A pressure housing lies in two plastic saddles, and each saddle needs something over the top to hold it down. All sizes are from the housing's axis.

The housing is a 250 mm tube. A rubber strip, 25 mm wide and 4 mm thick, goes between it and your part. The saddle is 25 mm thick; its two top faces lie 15 mm below the axis and reach out to ±155 mm, each with an M6 thread at ±143 mm. The frame's roof is 150 mm above the axis.

The heaviest housing weighs about 640 N in water. The vehicle can stand on end, so each saddle must then stop 320 N from sliding along the tube. At full depth the tube's radius shrinks by 0.12 mm, and the grip must survive that. Seawater; 16 a year.

Grip has to come from squeezed rubber, because the tube shrinks away from anything rigid. The strap's inner radius is 128.5 mm, which presses the 4 mm strip to 3.5 mm. At depth 0.38 mm of that squeeze is left. Taking 3 MPa for the rubber and a friction of 0.3, the 404 mm arc still holds about 0.86 kN, against 320 N; a pull test should confirm it.

The strap is 316 sheet, 25 × 5 mm, laser-cut flat, its feet bent and its bow rolled, so it needs no tool of its own. Its crown is 133.5 mm from the axis, well under the roof.

Below the half circle, short straight legs lead to feet with 4 mm inside bends. The feet are drawn 2 mm above the saddle, so the screws pull on the strap before the feet can touch. Each has a 6.6 mm hole at 143 mm, which begins only 2 mm from the bend and so is drilled after bending.

The feet set the sheet's thickness. Pressing the strip to 3.5 mm takes about 1.2 kN at each screw, 12 mm outside the middle of the leg; that bends the 5 mm foot to about 140 MPa, about two thirds of the yield of 316. In 3 mm sheet it would be about 420 MPa, about twice the yield: the feet would bend for good before the strip is fully pressed, and the grip reckoned above couldn't be counted on.

The screws are tightened evenly, and only until the feet are 2 mm above the saddle. Pulled down onto it, the feet would take about four times the force and bend for good.

The 3 MPa holds only for rubber that is free to bulge; stuck to the strap in one piece, 25 mm wide and 4 mm thick, the strip is over four times as stiff and would bend even the 5 mm feet for good. So the strip's designer is asked to make it four ribs along the strap, each 4 mm wide, with 3 mm gaps. Together they press about as hard as 3 MPa rubber over the full 25 mm, so the forces and the grip above then hold.

The model, in build123d:

```python
"""Strap, lying on its side: the housing's axis is z, counted from one edge of the strap, and the roof is toward +y."""

import math
from collections import namedtuple
from build123d import *

CLEARANCE = {3: 3.4, 4: 4.5, 5: 5.5, 6: 6.6, 8: 9, 10: 11, 16: 17.5}  # ISO 273 medium
TAP_DRILL = {(3, 0.5): 2.5, (4, 0.7): 3.3, (5, 0.8): 4.2, (6, 1): 5, (8, 1.25): 6.8, (10, 1.5): 8.5, (12, 1): 11, (16, 1.5): 14.5, (16, 2): 14, (20, 1.5): 18.5, (20, 2.5): 17.5, (36, 1.5): 34.5}
DRILL_POINT = 118
UP = (0, 0, 1)
SOUTH = (0, -1, 0)
Hole = namedtuple("Hole", "at along d deep through pitch thread cbore csk seat reamed", defaults=(True, 0, 0, 0, 0, 0, False))


def clear(spots, along, size, wall, cbore=0, seat=0):
    return [Hole(tuple(p), along, CLEARANCE[size], wall, cbore=cbore, seat=seat) for p in spots]


TUBE_R = 125
SADDLE_T = 25
SADDLE_W = 155
SADDLE_TOP = -15
STRAP_BOLT = 143
STRAP_T, STRAP_R, STRAP_GAP, LINER_T, LINER_SQUEEZE = 5, 4, 2, 4, 0.5  # the liner keeps the grip while the tube shrinks at depth
STRAP_BORE = TUBE_R + LINER_T - LINER_SQUEEZE
STRAP_HOLES = clear([(s * STRAP_BOLT, SADDLE_TOP + STRAP_GAP + STRAP_T, SADDLE_T / 2) for s in (1, -1)], SOUTH, 6, STRAP_T)  # drilled after bending


def segments(points):
    """Lines (start, end) and arcs (start, end, centre) round an outline."""
    knots = []
    for k, p in enumerate(points):
        here = Vector(p[:2])
        back, on = ((Vector(q[:2]) - here).normalized() for q in (points[k - 1], points[(k + 1) % len(points)]))
        half = math.acos(max(-1, min(1, back.dot(on)))) / 2
        leg = p[3] / math.tan(half) if len(p) > 3 else p[2] if len(p) > 2 else 0
        knots.append((here + back * leg, here + on * leg, *([here + (back + on).normalized() * (p[3] / math.sin(half))] if len(p) > 3 else [])))
    runs = [run for k, knot in enumerate(knots) for run in (knot, (knot[1], knots[(k + 1) % len(knots)][0]))]
    return [run for run in runs if (run[0] - run[1]).length > 1e-6]


def outline(points, plane=Plane.XY):
    edges = []
    for a, b, *centre in segments(points):
        middle = centre and centre[0] + ((a + b) / 2 - centre[0]).normalized() * (a - centre[0]).length
        edges.append(Edge.make_three_point_arc(a, middle, b) if centre else Edge.make_line(a, b))
    return plane.location * Face(Wire(edges))


def drill(holes):
    """Drills, taps, counterbores and countersinks; threads stay plain at their major diameter."""
    cutters = []
    for h in holes:
        r, core = h.d / 2, (TAP_DRILL[h.d, h.pitch] if h.pitch else h.d) / 2
        above = 0 if h.csk else -1.5
        mouth = [(h.cbore / 2, above), (h.cbore / 2, h.seat), (r, h.seat)] if h.cbore else [(h.csk / 2, 0), (r, h.csk / 2 - r)] if h.csk else [(r, above)]
        shank = [(r, h.thread), (core, h.thread), (core, h.deep)] if 0 < h.thread < h.deep else [(r, h.deep)]
        point = 0 if h.through else core / math.tan(math.radians(DRILL_POINT / 2))
        cutter = Solid.revolve(outline([(0, above), *mouth, *shank, (0, h.deep + point)], Plane.XZ), 360, Axis.Z)
        cutters.append(cutter.moved(Plane(h.at, z_dir=h.along).location))
    add(cutters, mode=Mode.SUBTRACT)


foot, outer = SADDLE_TOP + STRAP_GAP, STRAP_BORE + STRAP_T
under = [(SADDLE_W, foot), (STRAP_BORE, foot, 0, STRAP_R + STRAP_T), (STRAP_BORE, STRAP_BORE, 0, STRAP_BORE)]
over = [(outer, outer, 0, outer), (outer, foot + STRAP_T, 0, STRAP_R), (SADDLE_W, foot + STRAP_T)]
left = [(-p[0], *p[1:]) for p in (*reversed(under), *reversed(over))]
with BuildPart() as piece:
    extrude(outline(under + left + over), SADDLE_T, UP)
    drill(STRAP_HOLES)

result = piece.part
```
